Design the catch that keeps a battery module's handle shut until a finger pushes it to the right. Datum: its vertical pivot, a 2 mm pin; x right, y back, z from the module's underside, in mm.

The handle's tooth has its holding face at y -11 and spans x -1.5 to 0.5, z 12.3 to 27. It arrives from the front, ramp first. The handle's bar passes above at z 27 and can sag by 0.6. A pull on the handle puts 41 N forwards on the catch.

The housing's room is z 3 to 27, and z 0 to 27 in front of y -6.5. A seat at y 3.05, left of the pivot, stops the catch when shut; a wall stops its right flank, 3 from the axis, after 10 degrees. The housing's face is at y -10.8 from x 5 on, and the finger reaches in before it. A coil spring, 3.6 inside, pushes left at y -6.3, z 13.5, with 13 to 20 N. The finger may feel 15 N at most. 20,000 a year.

A pull on the handle mustn't open the catch, so the hook lies almost straight in front of the pivot. Its overlap with the tooth is centred about 0.25 mm off that line, and 41 N barely turns it. The hook overlaps the tooth by 1.4 mm after draft and moves 11.3 x sin 10° = 2 mm, which frees it with about 0.6 mm to spare. Its sloped nose lets the tooth push it aside on shutting.

The paddle curves out to the right in front of the housing. Pushed about 16 mm from the pivot, it takes 13 x 6.3 / 16 = 5 N, rising to 8 N. Its top is at z 25.8, under the sagging bar, with a ramp at the front.

PA6-GF30 is moulded in one piece with the pin's bore, a heel that rests on the seat and a tapered spigot for the spring. The mould parts at the spigot's middle, z 13.5, with 0.6 degrees of draft on the walls.

The part in CadQuery (millimetres):

```python
"""Catch. Its pivot stands at x -36, y -5.2 here; z is from the module's underside."""

import math

import cadquery as cq

WIDTH = 80
HEIGHT = 30
HALF = WIDTH / 2
LEAST_DRAFT = 0.6
BROW_Y = -11
NOSE_Y = -23
HANDLE_Z = 27
STEP_Z = 26.7
PADDLE_TOP = 25.8
CATCH_PIVOT = (-36, -5.2)
PIN_RUN = 2.2
HOOK_Y = -16.5
CATCH_ARM, CATCH_PARTING, CATCH_SEAT_Y = 3, 13.5, -2.2
SPRING_Y = -11.5
SPRING_X = CATCH_PIVOT[0] + CATCH_ARM


def outline(corners):
    """A sketch from corners (x, y) or (x, y, radius)."""
    sketch = cq.Sketch().polygon([c[:2] for c in corners + corners[:1]])
    for x, y, radius in (c for c in corners if len(c) == 3):
        sketch = sketch.vertices(cq.NearestToPointSelector((x, y, 0))).fillet(radius).reset()
    return sketch


def drafted(plan):
    """A plan drawn from the parting plane up to the hub's top, with draft."""
    return (
        cq.Workplane("XY", origin=(0, 0, CATCH_PARTING))
        .placeSketch(plan)
        .extrude(STEP_Z - CATCH_PARTING, taper=LEAST_DRAFT)
    )


x, y = CATCH_PIVOT
paddle = [(-37, HOOK_Y), (-37, HOOK_Y - 0.8), (-35, -21.2, 0.5), (-29.5, -19.6, 3.5), (-27.3, NOSE_Y, 0.6),
          (-25.3, NOSE_Y, 0.6), (-25.3, -21.8, 1), (-28.5, -17.9, 3), (SPRING_X, -17.9, 0.8), (SPRING_X, HOOK_Y)]
# The arm runs a little way into the paddle
arm = [(-35, y), (-35, HOOK_Y - 0.4), (SPRING_X, HOOK_Y - 0.4), (SPRING_X, y - 1), (x + 2, y)]
# The heel rests on the housing's seat
heel = [(-39.3, CATCH_SEAT_Y, 0.3), (-39.3, y + 1, 0.3), (x, y - 1), (x, y + 2.5)]

hub = (
    cq.Workplane("XY", origin=(x, y, CATCH_PARTING))
    .circle(2.7)
    .extrude(STEP_Z - CATCH_PARTING, taper=LEAST_DRAFT)
)
# The two halves are alike about the parting plane
catch = (
    drafted(outline(paddle))
    .union(drafted(outline(arm)))
    .union(hub)
    .union(drafted(outline(heel)))
    .mirror("XY", (0, 0, CATCH_PARTING), union=True)
)

catch = catch.cut(
    cq.Workplane("XY", origin=(x, BROW_Y - 1.6, HEIGHT - HANDLE_Z + 0.1))
    .box(20, 20, 5, centered=(True, False, False))
    .translate((0, 0, -5))
)

# The paddle is lower than the hub, and ramped under the handle's bar
catch = catch.cut(
    cq.Workplane("YZ")
    .polyline([(BROW_Y + 2, HANDLE_Z), (BROW_Y + 0.5, PADDLE_TOP), (NOSE_Y + 1.5, PADDLE_TOP),
               (NOSE_Y - 0.5, PADDLE_TOP - 0.8), (NOSE_Y - 0.5, HANDLE_Z)])
    .close()
    .extrude(-HALF)
)

# Spigot for the spring
catch = catch.union(
    cq.Workplane("YZ", origin=(SPRING_X - 0.5, SPRING_Y, CATCH_PARTING))
    .circle(1.6)
    .extrude(2, taper=10)
)

# The bore is narrowest at the parting plane
slope = math.tan(math.radians(LEAST_DRAFT))
bore = (
    cq.Workplane("XZ", origin=(x, y, 0))
    .polyline([(0, 0), (PIN_RUN / 2 + CATCH_PARTING * slope, 0), (PIN_RUN / 2, CATCH_PARTING),
               (PIN_RUN / 2 + (HEIGHT - CATCH_PARTING) * slope, HEIGHT), (0, HEIGHT)])
    .close()
    .revolve(360, (0, 0, 0), (0, 1, 0))
)

result = catch.cut(bore)
```
